- Sits on a diesel's crankshaft and drives a fan and a spray pump through one V-belt each.
- Shaft: 25.4 mm, 60 mm long from its shoulder, which is the datum. A 6.35 mm square key, 40 mm long, lies 32 mm from it. The shaft's end is tapped for a 7/16 inch bolt with a 35 mm washer.
- Belts: cogged, 17 × 11 mm, section B. The pump's runs 19 mm from the shoulder, the fan's 51 mm.
- At 3,600 rpm the fan's pulley, 132 mm pitch diameter, should turn at about 3,050 rpm, and the pump's, 236 mm, at about 1,525.
- Power: 1.9 kW to the fan, 1.7 to the pump.
- Open to dust and spray.
- 300 a year.

The speeds give the diameters: 132 × 3,050 / 3,600 = 112 mm pitch for the fan, and 236 × 1,525 / 3,600 = 100 mm for the pump. Both grooves are cut in one body, so a single key and bolt hold them. Together they pass about 10 N m, which asks little of the key.

It is turned from S235 bar. Both grooves and the bore are cut in one chucking, so the belts run true; the keyway is broached afterwards. At this number a casting would still need all the same cuts.

Each groove has a 34 degree angle, as small pulleys of this section need, and is 15 mm deep below the rim, so the 11 mm belt never touches the floor. The rims are 120.4 and 108.4 mm across, joined by a cone.

The body is 62.5 mm long. It seats on the shoulder and ends 2.5 mm beyond the shaft, so the washer clamps the pulley. Toward the shoulder it tapers to 44 mm. Paint protects it outside. The bore, the keyway, the clamped end faces and the grooves are masked: paint would fill the bore's sliding fit, settle under the bolt's load and rub off on the belts. The bore is greased when the pulley is fitted.

The machine's belt guard covers only the pump's pulley, so a hand can reach the points where the belts run onto this one, at up to 21 m/s, and onto the fan's. A second fixed guard, which encloses this pulley, the fan's pulley and the open runs of both belts, is therefore asked of the belt guard's designer. It is a box of 1.5 mm sheet, bolted to the engine's base, 320 mm across, 270 high and 91 deep. Holes of 4 mm let the belts' heat out and keep fingers back. Across, it begins 80 mm outside the crankshaft's axis and ends at the pump's guard, open to it for the belt. In depth it reaches from 5 mm on the engine's side of the shoulder to 86 mm on the other. Its walls part at the two shafts, so it comes off when a belt is changed. The wall on the engine's side crosses the lip of a spray hose's grommet in the base, 185 mm from the crankshaft's axis toward the pump; a notch in its foot, 24 mm wide and 3 high, clears the lip, which is 20 mm wide there and 2 high.

This pulley fits inside as it is. It clears the sheet by 3.5 mm at the shoulder. The bolt's head, 78 mm from the shoulder, clears it by 6 mm, and so does the larger rim when the engine is slid out 12 mm to tighten the fan's belt; the slot for the crankshaft must allow for that slide. The engine must not be run until this guard is on.

The part in CadQuery (millimetres):

```python
"""Engine pulley. z runs along the crankshaft, toward the engine; the shaft's shoulder, the brief's datum, lies at z = -262."""

import math
import cadquery as cq

KEY_INCH = (6.35, 6.35, 3.6, 2.9)
CRANK_D = 25.4
CRANK_SHOULDER = -262
BELT_DATUM = 14
BELT_PITCH = 4.2
GROOVE_DEEP = 15
GROOVE_ANGLES, GROOVE_LIMIT = (34, 38), 190  # up to that pitch diameter, and over it
FAN_BELT_X, PUMP_BELT_X, PULLEY_W = -313, -281, 23  # the pump's belt passes 12 from the fan pulley
ENGINE_PULLEY = 112
PUMP_DRIVER = 100
PULLEY_REAR = FAN_BELT_X - PULLEY_W / 2


def lathe(profile):
    """Revolves (radius, z) points about z."""
    return cq.Workplane("XZ").polyline(profile).close().revolve(360, (0, 0, 0), (0, 1, 0))


def keyway(shaft_d, key, z0, z1):
    """A hub's keyway, toward +x."""
    return cq.Workplane("XY", origin=(0, 0, z0)).box(shaft_d / 2 + key[3], key[0], z1 - z0, centered=(False, True, False))


def vee_half(pitch_d, rise):
    """Half the width of a section B groove, and of the belt that is bent into it, so far above the pitch line."""
    return BELT_DATUM / 2 + rise * math.tan(math.radians(GROOVE_ANGLES[pitch_d > GROOVE_LIMIT] / 2))


def groove(pitch_d, z):
    """The points of a groove, in the order of rising z."""
    rim, top, low = pitch_d / 2 + BELT_PITCH, vee_half(pitch_d, BELT_PITCH), vee_half(pitch_d, BELT_PITCH - GROOVE_DEEP)
    return [(rim, z - top), (rim - GROOVE_DEEP, z - low), (rim - GROOVE_DEEP, z + low), (rim, z + top)]


ENGINE_PULLEY_FRONT, ENGINE_PULLEY_BOSS_D = PUMP_BELT_X + PULLEY_W / 2, 44

rim, second, bore, step = ENGINE_PULLEY / 2 + BELT_PITCH, PUMP_DRIVER / 2 + BELT_PITCH, CRANK_D / 2, PULLEY_REAR + PULLEY_W
pulley = lathe([
    (bore, PULLEY_REAR), (rim - 0.5, PULLEY_REAR), (rim, PULLEY_REAR + 0.5),
    *groove(ENGINE_PULLEY, FAN_BELT_X), (rim, step), (second, step + rim - second),
    *groove(PUMP_DRIVER, PUMP_BELT_X), (second, ENGINE_PULLEY_FRONT),
    (ENGINE_PULLEY_BOSS_D / 2, CRANK_SHOULDER), (bore + 0.5, CRANK_SHOULDER), (bore, CRANK_SHOULDER - 0.5),
])
pulley = pulley.cut(keyway(CRANK_D, KEY_INCH, PULLEY_REAR, CRANK_SHOULDER))

result = pulley
```
